Between the front and rear arm roots of a racing quadcopter there is an empty pocket. Design the piece that fills it, so that a blow on the front arms reaches the rear ones.

Datum is the frame's middle on the upper face of the bottom plate, x forward. The arm roots leave a space from x = -17.1 to 17.1 and y = -3.1 to 3.1. The mid plate's underside is 5 mm up and must rest on the arms, not on this piece. The mid plate is 2 mm thick and has three mortises 4.7 mm wide: 7.2 mm long at x = 0 and 5.2 mm long at x = ±14. They should key the piece, and nothing may stand above the plate.

M3 screws come up through the bottom plate at x = ±14 and reach 5.5 mm above its face. A 15 mm battery strap crosses at x = 0 on the bottom plate. Yearly need: 400.

The job is to pass crash loads end to end through a 6 mm wide bar and to hold M3 threads, so I mill it from aluminium 7075-T6. The bar is 34 x 6 mm, which leaves 0.1 mm of play at each arm root.

Its height is 4.8 mm. The missing 0.2 mm makes sure that the plates clamp on the arms. Three tenons rise another 1.6 mm into the mortises with 0.1 mm of play a side, and end 0.6 mm below the mid plate's upper face.

A gap 17 mm long and 2 mm high in the underside passes the strap with 1 mm to spare at each edge, and leaves 2.8 mm of bar above it. The threads at x = ±14 lie outside the gap, so the screws can engage over their full 5.5 mm. These two holes are drilled 2.5 mm and tapped M3 right through: at 3 mm, as wide as the screws, they would leave no metal for a thread, and the screws would not hold. There is a third hole in the middle tenon, and a small notch in each of its ends.

The part in CadQuery (millimetres):

```python
"""Spine. Screwed to the bottom plate, it keys the arm roots and the mid plate and bridges the battery strap."""

import cadquery as cq

ARM_T = 5
M3, M3_PITCH = 3, 0.5
TAP_DRILL_D = M3 - M3_PITCH
SPINE_L, SPINE_W, SPINE_R = 34, 6, 1.2
SPINE_H = ARM_T - 0.2  # thinner than the thinnest arm sheet, so that the plates clamp on laminate
TENON_PITCH, TENON_W, TENON_H, TENON_R, TENON_EDGE = 14, 4.5, 1.6, 0.3, 0.2
TENONS = [(-TENON_PITCH, 5), (0, 7), (TENON_PITCH, 5)]  # x, length
NOTCH_W, NOTCH_DEPTH = 1.6, 1.3
STRAP_GAP_L, STRAP_GAP_H, STRAP_GAP_R = 17, 2, 1  # passes a 15 mm battery strap

spine = cq.Workplane("XY").rect(SPINE_L, SPINE_W).extrude(SPINE_H).edges("|Z").fillet(SPINE_R)

for x, length in TENONS:
    tenon = (
        cq.Workplane("XY", origin=(x, 0, SPINE_H))
        .rect(length, TENON_W)
        .extrude(TENON_H)
        .edges("|Z")
        .fillet(TENON_R)
        .faces(">Z")
        .edges()
        .chamfer(TENON_EDGE)
    )
    spine = spine.union(tenon)

notches = (
    cq.Workplane("XY", origin=(0, 0, SPINE_H))
    .pushPoints([(-TENONS[1][1] / 2, 0), (TENONS[1][1] / 2, 0)])
    .slot2D(2 * NOTCH_DEPTH, NOTCH_W)
    .extrude(TENON_H)
)
strap_gap = (
    cq.Workplane("XZ")
    .rect(STRAP_GAP_L, 2 * STRAP_GAP_H)
    .extrude(SPINE_W, both=True)
    .edges("|Y")
    .fillet(STRAP_GAP_R)
)

result = (
    spine.cut(notches)
    .cut(strap_gap)
    .faces(">Z")
    .workplane(origin=(0, 0, 0))
    .hole(M3)  # plain
    .faces(">Z")
    .workplane(origin=(0, 0, 0))
    .pushPoints([(TENON_PITCH, 0), (-TENON_PITCH, 0)])
    .hole(TAP_DRILL_D)  # tapped M3 right through, for the screws from the bottom plate
)
```
